Where a tool changer's arm shaft leaves its gearbox, this part guides the shaft and seals the opening. Distances are from the housing's face, outward.
- Shaft: 50 mm, slides 115 mm and turns. One 8 kg tool at 250 mm tilts it with 20 N m.
- Bush: 50 x 55 x 40 mm.
- Rod seal: 50 x 60 x 7 mm, changed from outside.
- Housing: 85 mm bore through a wall about 20 mm thick; six M6 threads on 108 mm, two of them on the line through the shaft's axis parallel to the machine's plate.
- Collar over the seal: seats 42 mm out, with a recess 82 mm across and 2 mm deep for centring; four M5 screws on 71 mm.
- The machine's plate is 55 mm from the shaft's axis, on one side.
- Coolant and chips outside, oil inside; no leak at the housing.
- 300 a year.

Bush, seal and collar must share the shaft's axis, so one turned piece of cast iron carries all three.

The bush is pressed in from the inner end. It stops at a 2 mm lip of 51 mm bore, which clears the shaft by 0.5 mm. On the lip's other side an 8 mm deep seat takes the rod seal, so a new seal goes in without disturbing the bush.

The nose is 30 mm long and, with the 12 mm flange, brings the collar to 42 mm. At 82 mm it fits the collar's recess, and its wall leaves 3 mm of iron on each side of the M5 threads.

An 84.94 mm spigot with an O-ring centres and seals the cap in the housing. The flange needs 130 mm for screws on a 108 mm circle, which is 10 mm too far toward the machine's plate. That side is cut flat at 54.5 mm. A flat at 55 mm would leave no gap to the plate: the play in the screw holes lets the cap turn until a corner of the flat would stand 0.2 mm proud and keep the housing from seating. At 54.5 mm that corner stays 0.3 mm clear.

CAD program (FreeCAD, mm):

```python
"""Front cap. z = 0 is the nose's outer end and z runs inward: the housing's face is at z = 42. The machine's plate is toward -y."""

from math import cos, radians, sin

import FreeCAD as App
import Part
from FreeCAD import Vector


def bolt_circle(d, count, start=0):
    return [(d / 2 * cos(a), d / 2 * sin(a)) for a in (radians(start + 360 * k / count) for k in range(count))]


def long(steps):
    """Turned pieces are lists of steps (diameter, length), from z = 0 up."""
    return sum(length for _, length in steps)


PITCH = {5: 0.8, 6: 1, 8: 1.25, 10: 1.5, 12: 1.75}
TAP_DEEP, DRILL_PAST = {5: 12, 6: 12, 8: 16, 10: 20, 12: 24}, 2  # the drill goes so many pitches deeper
CLEAR = {5: 5.5, 6: 6.6, 8: 9}  # ISO 273 holes
SINK = {5: (9.5, 5.2), 6: (11, 6.5), 8: (14, 8.5)}  # counterbores for ISO 4762 heads
EDGE = 0.5
GROOVE_W = 2.8
GROOVE_DEEP = 1.55
ARM_Y = 105
DEPTH = 160
NOSE, CAP_FLANGE = 30, 12
PLATE_GAP = 0.5  # the cap can turn a little in its screw holes, which brings a corner of the flat 0.2 nearer the plate
FRONT_CAP, FRONT_CAP_BORE = [(81.96, NOSE), (130, CAP_FLANGE), (84.94, 18)], [(60, 8), (51, 2), (55, 50)]
CAP_BOLTS = bolt_circle(108, 6)
COLLAR_BOLTS = bolt_circle(71, 4, 45)


def outline(steps, bore=False, edge=EDGE):
    """Corners (r, z) of a stepped shaft or bore, its outside edges chamfered."""
    side, z, corners = -1 if bore else 1, 0, []
    for k, (d, length) in enumerate(steps):
        before, after = [n not in range(len(steps)) or side * (d - steps[n][0]) > 2.4 * edge for n in (k - 1, k + 1)]
        corners += [(d / 2 - side * edge, z), (d / 2, z + edge)] if before else [(d / 2, z)]
        z += length
        corners += [(d / 2, z - edge), (d / 2 - side * edge, z)] if after else [(d / 2, z)]
    return corners


def turned(steps, bore):
    corners = outline(steps) + outline(bore, bore=True)[::-1]
    points = [Vector(r, 0, z) for r, z in corners]
    half = Part.Face(Part.makePolygon(points + points[:1]))
    return half.revolve(Vector(0, 0, 0), Vector(0, 0, 1), 360)


def groove(root, z, width, outer=200):
    base = Vector(0, 0, z - width / 2)
    return Part.makeCylinder(outer / 2, width, base).cut(Part.makeCylinder(root / 2, width, base))


def ring_seat(steps, k):
    """Root diameter, height and width of the O-ring groove in the middle of a spigot."""
    return round(steps[k][0]) - 2 * GROOVE_DEEP, long(steps[:k]) + steps[k][1] / 2, GROOVE_W


def bored(at, d, depth):
    """A hole that goes up from the point at."""
    return Part.makeCylinder(d / 2, depth, at)


def tapped(at, d):
    depth = TAP_DEEP[d]
    return bored(at, d, depth).fuse(bored(at, d - PITCH[d], depth + DRILL_PAST * PITCH[d]))


def sunk(at, d, depth):
    return bored(at, CLEAR[d], depth).fuse(bored(at, *SINK[d]))


cap = turned(FRONT_CAP, FRONT_CAP_BORE)
cap = cap.cut(groove(*ring_seat(FRONT_CAP, 2)))
# flat toward the machine's plate, which is DEPTH - ARM_Y = 55 from the axis
cap = cap.cut(Part.makeBox(100, 20, CAP_FLANGE, Vector(-50, ARM_Y - DEPTH + PLATE_GAP - 20, NOSE)))
for x, y in CAP_BOLTS:
    cap = cap.cut(sunk(Vector(x, y, NOSE), 6, CAP_FLANGE))
for x, y in COLLAR_BOLTS:
    cap = cap.cut(tapped(Vector(x, y, 0), 5))

result = cap.removeSplitter()
Part.show(result)
```
